This gear carries the highest tooth load in our steering servo's train: it takes the drive from one pinion and passes it to the output gear. It turns free on a fixed, hardened 1.2 pin. Heights are from the deck.

Both mates turn on an axis 6.0 away. The driving pinion has 10 teeth, module 0.25, shift 0.55, face from 2.2 to 3.9. The output gear has 26 teeth, module 0.35, shift -0.41, face from 4.0 to 6.2, and comes down from above. Reductions: 3.8:1 in, 3.25:1 out.

Below on the pin another gear ends at 2.5, and a 10.0 wheel on the neighbouring axis ends at 2.2. Above, the cover leaves a round pocket, 4.0 across, up to 6.6; below 4.3 it is 10.0 across. A knocked wheel loads this gear with 0.135 N m. Greased for life; 100,000 a year.

Everything turns on the output pinion, which has to be strong inside a 4.0 pocket. The reduction gives it 8 teeth at module 0.35. With a shift of 0.55 against undercut and slightly trimmed tips, it measures 3.76 and clears the pocket by 0.12 a side.

The knock loads its teeth with 0.1354 N m / 1.4 mm = 97 N. Over the 2.2 face and with a form factor near 3, that is about 380 MPa, so I take 16MnCr5, case-hardened.

The driven wheel has 38 teeth and is 1.2 thick, from 2.5 to 3.7, which keeps it 0.3 above the neighbouring wheel. It is one piece with the pinion, metal injection moulded, since a hob has no run-out beside the wheel. The whole gear is 4.0 long and has 0.1 of end play under the pocket's roof. The bore is reamed to 1.22 for the pin, with a lead-in below. The pinion's upper tooth ends are chamfered for the output gear to slide on.

The model, in build123d:

```python
"""Third wheel. Its lower face is z = 0, which is 2.5 above the deck; the pinion points up."""

from collections import namedtuple
from math import acos, cos, hypot, pi, radians, sin, sqrt, tan
from build123d import *

draft_angle = 1
z_high_seam = 18.5
fit = 0.1  # play on the diameter, between the second gear and its bush's neck
x_output = 5.4
pin_centres = 6
x_pin = x_output - pin_centres
lead_in = 0.3
pin_pad_h = 0.2
Stage = namedtuple("Stage", "module pinion wheel wheel_shift")
stage_1, stage_2, stage_3, stage_4 = Stage(0.2, 9, 47, -0.79), Stage(0.2, 11, 49, -0.55), Stage(0.25, 10, 38, -0.55), Stage(0.35, 8, 26, -0.41)
pressure_angle = 20
shift = 0.55  # of the pinions
tip_cut = 0.18  # modules taken off the pinions' tips
backlash = 0.015  # off each tooth: 0.03 a mesh
slip = 0.02
pin_d = 1.2
shaft_d = 1.5
wheel_gap = 0.3
Compound_gear = namedtuple("Compound_gear", "driven driving x z length wheel_w bore_d")
gear_a = Compound_gear(stage_1, stage_2, x_pin, z_high_seam + pin_pad_h, 2.3, 0.8, pin_d + slip)
gear_b = Compound_gear(stage_2, stage_3, x_output, gear_a.z + gear_a.wheel_w + wheel_gap, 2.6, 0.9, shaft_d + slip)
gear_c = Compound_gear(stage_3, stage_4, x_pin, gear_a.z + gear_a.length, 4, 1.2, pin_d + slip)
rim_lead_in, core_stock = 0.15, 0.1  # the chamfer of a bore with a thin rim; a side, in the moulded bores
neck_d, neck_dip = 2.3, 0.3  # the neck of the bush under the second gear, and how far it dips into that gear; not used for this one
UP = (Align.CENTER, Align.CENTER, Align.MIN)


def drafted(profile, z0, z1, angle=draft_angle):
    """The profile, standing at z0, extruded to z1 with its sides leaning in by the angle."""
    base = Plane((0, 0, z0), x_dir=(1, 0, 0), z_dir=(0, 0, 1 if z1 > z0 else -1))
    with BuildPart() as prism:
        extrude(profile.moved(Location((0, 0, z0))), amount=abs(z1 - z0), dir=base.z_dir)
        draft(prism.faces().filter_by(lambda face: abs(face.normal_at().Z) < 0.5), base, angle)
    return prism.part


def circle(x, d):
    with BuildSketch() as sketch:
        with Locations((x, 0)):
            Circle(d / 2)
    return sketch.sketch


def mouth(d, size, way):
    """The lead-in of a bore d that starts at z = 0 and runs up (way 1) or down (way -1)."""
    return Cone(d / 2 + size, d / 2, size, rotation=(0 if way > 0 else 180, 0, 0), align=UP, mode=Mode.SUBTRACT)


def tip_d(module, teeth, x):
    return module * (teeth + 2 + 2 * x - (2 * tip_cut if x > 0 else 0))


def pinion_tip_d(stage):
    return tip_d(stage.module, stage.pinion, shift)


def tooth_half_angle(module, teeth, x, r):
    """Half the angle that a tooth takes up at radius r, in radians."""
    alpha = radians(pressure_angle)
    at_r = acos(min(module * teeth / 2 * cos(alpha) / r, 1))
    return (pi / 2 + 2 * x * tan(alpha) - backlash / module) / teeth + tan(alpha) - alpha - tan(at_r) + at_r


def gear_sketch(module, teeth, x):
    """Involute teeth with profile shift x, one of them on +x; the roots are rounded within the tips' clearance."""
    tip, root, base = tip_d(module, teeth, x) / 2, module * (teeth / 2 - 1.25 + x), module * teeth / 2 * cos(radians(pressure_angle))
    foot, arcs = root + module / 4, 2 if x > 0 else 1
    roll_0, roll_1 = (sqrt(max(r * r - base * base, 0)) for r in (foot, tip))
    radii = [hypot(base, roll_0 + (roll_1 - roll_0) * k / (2 * arcs)) for k in range(2 * arcs + 1)]

    def flank(r, side, tooth=0):
        angle = 2 * pi * tooth / teeth + side * tooth_half_angle(module, teeth, x, r)
        return r * cos(angle), r * sin(angle)

    with BuildLine(mode=Mode.PRIVATE) as pitch:  # one tooth and the gap after it
        for side in (-1, 1):
            for arc in range(arcs):
                ThreePointArc(*[flank(r, side) for r in radii[2 * arc:2 * arc + 3]])
            if base > foot:
                Line(flank(foot, side), flank(base, side))
        RadiusArc(flank(tip, -1), flank(tip, 1), -tip)
        ThreePointArc(flank(foot, 1), flank(root, 0, 0.5), flank(foot, -1, 1))
    with BuildSketch() as sketch:
        make_face([edge.rotate(Axis.Z, 360 * k / teeth) for k in range(teeth) for edge in pitch.edges()])
    return sketch.sketch


def pinion_solid(stage, length):
    """A pinion, its teeth chamfered at the end over which the wheel comes into mesh."""
    with BuildPart() as pinion:
        Cylinder(pinion_tip_d(stage) / 2 + slip, length, align=UP)
        chamfer(pinion.edges().group_by(Axis.Z)[-1], lead_in)
        extrude(gear_sketch(stage.module, stage.pinion, shift), amount=length, dir=(0, 0, 1), mode=Mode.INTERSECT)
    return pinion.part


machined = True
gear = gear_c
machined = machined

with BuildPart() as body:
    extrude(gear_sketch(gear.driven.module, gear.driven.wheel, gear.driven.wheel_shift), amount=gear.wheel_w, dir=(0, 0, 1))
    add(pinion_solid(gear.driving, gear.length))
    if gear is gear_b:  # it stands on the bush's neck, and its shaft comes from above
        Cone(neck_d / 2 + fit / 2 + lead_in, neck_d / 2 + fit / 2, neck_dip, align=UP, mode=Mode.SUBTRACT)
        with Locations((0, 0, gear.length)):
            mouth(gear.bore_d - 2 * core_stock, rim_lead_in + core_stock, -1)
    elif machined:
        mouth(gear.bore_d, lead_in, 1)
    if machined:
        Cylinder(gear.bore_d / 2, gear.length, align=UP, mode=Mode.SUBTRACT)
    else:
        add(drafted(circle(0, gear.bore_d - 2 * core_stock), gear.length, gear.wheel_w), mode=Mode.SUBTRACT)

result = body.part
```
